On each side of a toy buggy's bonnet spine sits a piece that looks like a raised air intake. Two pins of 4.8 mm stick out of the spine, 8 mm apart along the car; the front one is the datum. Their beads snap behind a counterbore of 6.2 x 0.8 mm in a piece 7.8 mm thick. The piece has 8.4 mm of width between spine and bonnet, and may reach from 12.1 mm ahead of the datum to 20.3 mm behind it. Its front end should rise at least 10 mm above the pins. For rebuilds it must also grip a cross axle (4.8 mm over arms of 1.8 mm), parallel to the pins and 16 mm behind the datum. It carries nothing but a child's push of up to 35 N. The same piece should fit left and right: 100,000 a year.

An L-shaped beam does this: a long leg of four holes along the spine, and one more hole a pitch above its front corner. The top edge then stands 11.7 mm above the pins. Over the long leg it measures 31.4 mm, inside the 32.4 mm available.

Both faces have the same counterbores, so one ABS moulding serves both sides. It parts at mid-thickness, and every hole is cored along the pull.

The rear hole is the cross hole. A plain one in a solid beam would be stiff, and its grip would swing with every hundredth of a millimetre. I cut a 1 mm slit from it toward the next hole, ending in a 5 mm crossbar, so the wall becomes two springy jaws. These can be set closer, at 4.72 mm on a 4.8 mm axle. The round holes are 4.9 mm.

CAD program (build123d, mm):

```python
"""Intake beam. The origin is the hole at its front corner, at mid-thickness and 8 mm ahead of the datum pin; x runs aft, y up."""

from functools import cache
from math import atan2, degrees, dist, radians, tan
from build123d import *

PITCH = 8
WIDE = 7.4
THICK = 7.8
HOLE_D, CBORE_D, CBORE_H = 4.9, 6.2, 0.8
CROSS_TIGHT, CROSS_FREE, CROSS_ARM = 4.74, 4.9, 1.88
SLIT, SLIT_LONG, SLIT_FROM = 1, 5, 3  # the relief behind a beam's cross hole
POCKET_DEEP, THIN_POCKET_DEEP = 2.0, 1.2
DRAFT, CORE_DRAFT = 0.6, 0.8
FORE, AFT, LEFT, RIGHT, DOWN, UP = (Vector(v) for v in ((-1, 0, 0), (1, 0, 0), (0, -1, 0), (0, 1, 0), (0, 0, -1), (0, 0, 1)))
SIDES = (-1, 1)
CUT = Mode.SUBTRACT


def bearing(start, end):
    return degrees(atan2(end[1] - start[1], end[0] - start[0]))


INTAKE_HOLES = [(0, PITCH)] + [(PITCH * i, 0) for i in range(4)]


@cache
def cross_bore(tight=CROSS_TIGHT, wider=0.0):
    """A cross hole's outline: it grips along Y."""
    with BuildSketch() as sketch:
        for span, turn in ((CROSS_FREE, 0), (tight, 90)):
            with BuildSketch():
                Circle((span + wider) / 2)
                Rectangle(2 * span, CROSS_ARM + wider, rotation=turn, mode=Mode.INTERSECT)
    return sketch.sketch


def outline(points, plane=Plane.XY):
    return plane * Face(Wire.make_polygon([(*p, 0) for p in points])) if sum(a[0] * b[1] - a[1] * b[0] for a, b in zip(points, [*points[1:], points[0]])) > 0 else outline(points[::-1], plane)


def raised(face, height, draft=DRAFT, mode=Mode.ADD):
    """Extrudes a face that looks up, upward or downward, narrowing as it goes."""
    for each in face.faces():
        add(Solid.extrude_taper(each if height > 0 else -each, (0, 0, height), draft) if draft else Solid.extrude(each, (0, 0, height)), mode=mode)


def drafted(face, height):
    """Extrudes a face to both sides of the mould's parting."""
    raised(face, height / 2)
    raised(face, -height / 2)


def post(at, d, z, draft=DRAFT, mode=Mode.ADD):
    """A round boss, or a cored hole, from the first z to the second."""
    high = abs(z[1] - z[0])
    plane = Plane((*at, z[0]), x_dir=AFT, z_dir=UP if z[1] > z[0] else DOWN)
    add(Solid.make_cone(d / 2, d / 2 - high * tan(radians(draft)), high, plane) if draft else Solid.make_cylinder(d / 2, high, plane), mode=mode)


def pin_holes(places):
    """The kit's pin hole with both counterbores, along each place's z."""
    seat, r, big = THICK / 2 - CBORE_H, HOLE_D / 2, CBORE_D / 2
    low, high = -THICK / 2 - 0.15, THICK / 2 + 0.15
    lean = tan(radians(CORE_DRAFT))  # a core pin from each side; they meet in the middle
    wall = [(big + CBORE_H * lean, low), (big, -seat), (r + seat * lean / 2, -seat), (r - seat * lean / 2, 0), (r + seat * lean / 2, seat), (big, seat), (big + CBORE_H * lean, high)]
    tool = Solid.revolve(outline([(0, low), *wall, (0, high)], Plane.XZ), 360, Axis.Z)
    add([place * tool for place in places], mode=CUT)


def drafted_cross_hole(place, thick=THICK, slit=False):
    """A cross hole along the mould's pull: it is tight in its middle. A slit toward -X makes two jaws of its wall, which are set closer."""
    widen = thick * tan(radians(DRAFT))
    with BuildSketch(mode=Mode.PRIVATE) as plan:
        add(cross_bore(CROSS_TIGHT - 0.02 * slit, widen))
        if slit:
            Rectangle(SLIT_FROM + SLIT / 2, SLIT + widen, align=(Align.MAX, Align.CENTER))
            with Locations((-SLIT_FROM - SLIT / 2, 0)):
                Rectangle(SLIT + widen, SLIT_LONG)
    for side in SIDES:
        mouth = Pos(0, 0, side * thick / 2) * plan.sketch.face()
        add(place * Solid.extrude_taper(-mouth if side > 0 else mouth, (0, 0, -side * thick / 2), DRAFT), mode=CUT)


def slot_face(a, b, d):
    with BuildSketch() as sketch:
        with Locations(((a[0] + b[0]) / 2, (a[1] + b[1]) / 2)):
            SlotCenterToCenter(dist(a, b), d, rotation=bearing(a, b))
    return sketch.sketch


def pockets(holes, height=0, thick=THICK):
    """The small three-cornered pockets between neighbouring holes, in both faces."""
    tools, deep = [], POCKET_DEEP if thick == THICK else THIN_POCKET_DEEP
    for a, b in zip(holes, holes[1:]):
        if abs(dist(a, b) - PITCH) < 0.01:
            middle = Pos((a[0] + b[0]) / 2, (a[1] + b[1]) / 2, height) * Rot(Z=bearing(a, b))
            for side in SIDES:
                corner = outline([(-1.05, 2.65 * side), (1.05, 2.65 * side), (0, 1.05 * side)])
                tools += [middle * Pos(0, 0, z) * Solid.extrude(corner, (0, 0, deep + 0.2)) for z in (-thick / 2 - 0.2, thick / 2 - deep)]
    add(tools, mode=CUT)


holes = INTAKE_HOLES
corners = [INTAKE_HOLES[i] for i in (0, 1, 4)]
crosses = [4]
thick = THICK
turn = 0

corners = corners or (holes[0], holes[-1])
with BuildPart() as part:
    with BuildSketch(mode=Mode.PRIVATE) as plan:
        for a, b in zip(corners, corners[1:]):
            add(slot_face(a, b, WIDE))
    drafted(plan.sketch, thick)
    round_holes = [Pos(*h) for i, h in enumerate(holes) if i not in crosses]
    if thick == THICK:
        pin_holes(round_holes)
    else:
        for place in round_holes:
            post(tuple(place.position)[:2], HOLE_D, (-thick, thick), 0, CUT)
            for side in SIDES:
                post(tuple(place.position)[:2], CBORE_D, (side * (thick - CBORE_H * 2) / 2, side * thick), 0, CUT)
    pockets([h for i, h in enumerate(holes) if i not in crosses or turn], thick=thick)
    for i in crosses:
        way = bearing(holes[i - 1 if i else 1], holes[i])
        drafted_cross_hole(Pos(*holes[i]) * Rot(Z=way + turn), thick, slit=not turn)

result = part.part
```
